Two of these sit back to back inside an SC fibre adapter. Each latches one plug and holds half of the ceramic sleeve that lines up the ferrules. Sizes in mm are from the optical plane between them (z) and the plug's axis.
- Sleeve: 3.2 outside, 11.4 long, free to float; ferrules are 2.5.
- IEC 61754-4: tube 4.69 outside, ending at z 6.6; catch plane at z 7.0; 5.5 between barbs; arms 4 wide, barbs 5.2.
- The plug's shoulders are 6.8 across. Pulling its grip drives cams, 7 across, outwards under the barbs' edges to free it; pulling the fibre must not.
- Housing: a pocket of 11.4 x 7.7 x 1.05 at z 0; room for the hooks out to x ±5.5.
- Dry rooms, but with changing humidity.
- Moulds open in a straight line.
- 240,000 a year.

The hooks must spread (6.8 - 5.5)/2 = 0.65 mm at every plugging. With arms 0.8 mm thick and 6 mm long, the strain is 1.5 x 0.8 x 0.65/6² = 2.2%, which unfilled PA6 bears again and again. Each hook then presses with about 4 N while the PA6 is dry from the mould (2600 N/mm²), and with about 1.5 N once it has taken up moisture from the room's air (1000 N/mm²).

The barbs have square catches, so a pull on the fibre keeps them locked. Beside each arm the barb's wings have 30 degree ramps underneath, where the plug's cams lift the hook.

PA6 takes up moisture and grows by up to about 1%, or 0.11 mm on the plate's 11.1 mm. The plate has 0.3 mm of play in its pocket, so it stays free.

The tube's bore is 3.4 mm, and a lip of 2.7 mm at its end lets the ferrule through but keeps the sleeve in. The bore is 0.15 mm deeper than half the sleeve, so the sleeve floats.

Openings through the plate under the barbs let two blades form them from below, without slides.

The model, in FreeCAD:

```python
"""Sleeve holder."""

from math import radians, tan
import FreeCAD as App
import Part
from FreeCAD import Vector

GAP = 0.3
LEAD_IN = 30
SC_DRAFT = 0.5
SEAT_L, SEAT_W, SEAT_H = 11.4, 7.7, 1
TUBE_D, TUBE_H, TUBE_BORE, TUBE_LIP = 4.69, 6.6, 3.4, 2.7
HOOK_Z, HOOK_GAP, HOOK_W, WINGS_W = 7, 5.5, 4, 5.2  # the standard's catch plane, gap between the barbs, and widths
HOOK_X, HOOK_T, HOOK_LAND, HOOK_H, HOOK_BACK, HOOK_WINDOW = 3.75, 0.8, 0.8, 9.2, 8, 1.1
SLEEVE_L = 11.4
SIDES = (-1, 1)


def with_mirror(shape):
    """The shape and its mirror image in x."""
    return shape.fuse(shape.mirror(Vector(0, 0, 0), Vector(1, 0, 0)))


def prism(points, y, width):
    """An outline of (x, z) points, extruded along y from the given y."""
    corners = [Vector(x, y, z) for x, z in points]
    return Part.Face(Part.makePolygon(corners + corners[:1])).extrude(Vector(0, width, 0))


def drafted_pair(x_max, length, width):
    """Two blocks, mirrored in x, that widen by the draft from the catch plane down to the base."""
    flare = HOOK_Z * tan(radians(SC_DRAFT))
    base = Part.makePlane(length + 2 * flare, width + 2 * flare, Vector(x_max - length - flare, -width / 2 - flare, 0))
    top = Part.makePlane(length, width, Vector(x_max - length, -width / 2, HOOK_Z))
    return with_mirror(Part.makeLoft([base.OuterWire, top.OuterWire], True, True))


def holder_room():
    """The split sleeve's bore, and the openings under the barbs and under their wings' ramps."""
    room = Part.makeCylinder(TUBE_BORE / 2, (SLEEVE_L + GAP) / 2).multiFuse([
        Part.makeCylinder(TUBE_LIP / 2, TUBE_H),
        drafted_pair(HOOK_X, HOOK_WINDOW, WINGS_W),
    ])
    ramp = HOOK_LAND * tan(radians(LEAD_IN))
    for side in SIDES:
        wedge = prism(
            [(HOOK_GAP / 2, HOOK_Z), (HOOK_GAP / 2 + ramp, HOOK_Z), (HOOK_GAP / 2, HOOK_Z + HOOK_LAND)],
            side * HOOK_W / 2,
            side * (WINGS_W - HOOK_W) / 2,
        )
        room = room.fuse(with_mirror(wedge))
    return room


tube_h = TUBE_H - SEAT_H
tube = Part.makeCone(TUBE_D / 2, TUBE_D / 2 - tube_h * tan(radians(SC_DRAFT)), tube_h, Vector(0, 0, SEAT_H))
arms = drafted_pair(HOOK_X + HOOK_T, HOOK_T + GAP, HOOK_W)

# each barb has a square catch, a lead-in, and a back that falls away to clear the shell
tip, back, rise = HOOK_GAP / 2, HOOK_X + HOOK_T, HOOK_H - HOOK_Z
barb = prism(
    [
        (tip, HOOK_Z), (back, HOOK_Z), (back - rise * tan(radians(HOOK_BACK)), HOOK_H),
        (tip + (rise - HOOK_LAND) * tan(radians(LEAD_IN)), HOOK_H), (tip, HOOK_Z + HOOK_LAND),
    ],
    -WINGS_W / 2,
    WINGS_W,
)
# its wings stand out beside the arm: they ride up the cams of the plug's grip, and lift the hook when that is pulled
for side in SIDES:
    y = side * (HOOK_W + WINGS_W) / 2 - WINGS_W / 2
    barb = barb.cut(Part.makeBox(HOOK_T, WINGS_W, rise, Vector(HOOK_X, y, HOOK_Z)))
barbs = with_mirror(barb)

seat_l, seat_w = SEAT_L - GAP, SEAT_W - GAP
seat = Part.makeBox(seat_l, seat_w, SEAT_H, Vector(-seat_l / 2, -seat_w / 2, 0))
result = seat.multiFuse([tube, arms, barbs]).cut(holder_room()).removeSplitter()
Part.show(result)
```
